Seals a motor's power connector to the painted, machined seat on its housing.

- Connector: flange 35 mm square and 2.8 thick, four M3 screws on a 27 mm square. Behind the flange its body is 22 mm across and passes down into the housing.
- Seat: 35 mm square. Its opening is a cross, 31 mm long and 21.6 wide both ways, so the seat is only 2 mm wide at the middle of each side. The screws go into the solid corners.
- Must keep out water at IP67, with oil and coolant about.
- Housing temperature up to about 100 °C.
- One a motor, 20,000 motors a year.

Two flat faces and four screws need only a flat gasket, die-cut from 1 mm sheet. Nitrile withstands the oil and coolant. The screws set it to about 0.8 mm, a squeeze of 20 %.

The outline follows the 35 mm flange, with corners of 2.5 mm radius and 3.2 mm holes for the screws.

The window is the real choice. Cut to the seat's cross, the gasket would be a 2 mm strip at mid-side, which stretches and tears in handling. A round 26 mm window leaves 4.5 mm there. Only the outer 2 mm is clamped; the rest hangs over the opening and keeps the strip in shape. The connector's 22 mm body still passes with 2 mm to spare all round.

The part in build123d (millimetres):

```python
"""Power gasket."""

from build123d import *

GASKET_T = 1
POWER_FLANGE = 35
POWER_HOLES = 27


def corners(w, h):
    return [(sx * w / 2, sy * h / 2) for sx, sy in ((1, 1), (-1, 1), (-1, -1), (1, -1))]


size = (POWER_FLANGE,) * 2
holes = (POWER_HOLES,) * 2
window = (26, 26)
thick = GASKET_T
at = (0, 0)

with BuildPart() as plate:
    with BuildSketch():
        RectangleRounded(*size, 2.5)
        with Locations(*corners(*holes)):
            Circle(1.6, mode=Mode.SUBTRACT)
        with Locations(at):
            if window[0] > window[1]:
                SlotOverall(*window, mode=Mode.SUBTRACT)
            else:
                Circle(window[0] / 2, mode=Mode.SUBTRACT)
    extrude(amount=thick)

result = plate.part
```
